A die casting machine has two shot holes in its fixed platen. One holds the shot sleeve, the other a plug. Each needs a small key that stops it from turning and from sliding out toward the die.
- Sleeve and plug have a collar 110 mm in diameter, sunk 20 mm into the platen's face.
- A round pocket, 31 mm wide and 14 mm deep, is cut into the platen and bites 4.5 mm into the collar's edge. Its centre is 66 mm from the collar's.
- An M8 thread continues from the pocket's floor into the platen.
- Neither the key nor its screw may stand above the platen's face, where the die closes. Only the sleeve's collar does, by 12 mm; the plug's is flush.
- It carries only the plunger's drag while the die is open. A shut die backs the collar.
- It is removed at every change of shot hole, beside hot metal.
- 120 a year.

A round pocket wants a round key, and that needs no fitting by hand. I turn a 30 mm disc from C45 bar, drill it 9 mm for the M8 screw and part it off.

The disc reaches 4 mm over the collar's edge. Lying on the pocket's floor, it blocks the collar from coming forward, and its rim in the collar's notch stops it turning. The pocket is 1 mm wider than the disc, so the key still lifts out when dirt has baked in.

Thickness follows from the face above. The pocket is 14 mm deep and a cap screw's head is 8 mm high. A 5 mm disc leaves the head 1 mm below the die's face. Both edges are lightly chamfered, so it can go in either way up.

CAD program (build123d, mm):

```python
"""Sleeve key."""

from build123d import *

CLEAR = {4: 4.5, 5: 5.5, 6: 6.6, 8: 9, 10: 11, 12: 13.5, 16: 17.5, 20: 22, 24: 26}  # ISO 273
SLEEVE_KEY_D = 30
SLEEVE_KEY_T = 5
ADD = Mode.ADD


def outline(plane, corners):
    """A sketch of corners (u, v) or (u, v, radius)."""
    with BuildSketch(plane) as section:
        Polygon(*[c[:2] for c in corners], align=None)
        for u, v, r in (c for c in corners if len(c) > 2):
            fillet(section.vertices().sort_by_distance((u, v, 0))[0], r)
    return section.sketch


def turned(corners, mode=ADD):
    """A profile of corners (r, z) or (r, z, radius), revolved about z."""
    revolve(outline(Plane.XZ, corners), Axis.Z, mode=mode)


def shaft(start, *steps, bore=0, edge=1, lead=0):
    """Steps (diameter, up to z) from start, with both ends chamfered; lead is the chamfer of the bore."""
    corners, z, r = [], start, bore / 2
    for d, end in steps:
        corners += [(d / 2, z), (d / 2, end)]
        z = end
    (r0, _), (r1, _) = corners[0], corners[-1]
    inside = [(r + lead, z), (r, z - lead), (r, start + lead), (r + lead, start)] if lead else [(r, z), (r, start)]
    turned([(r0 - edge, start), (r0, start + edge), *corners[1:-1], (r1, z - edge), (r1 - edge, z), *inside])


bore = CLEAR[8]
d = SLEEVE_KEY_D
length = SLEEVE_KEY_T
edge = 1

with BuildPart() as bush:
    shaft(0, (d, length), bore=bore, edge=min(edge, length / 8))

result = bush.part
```
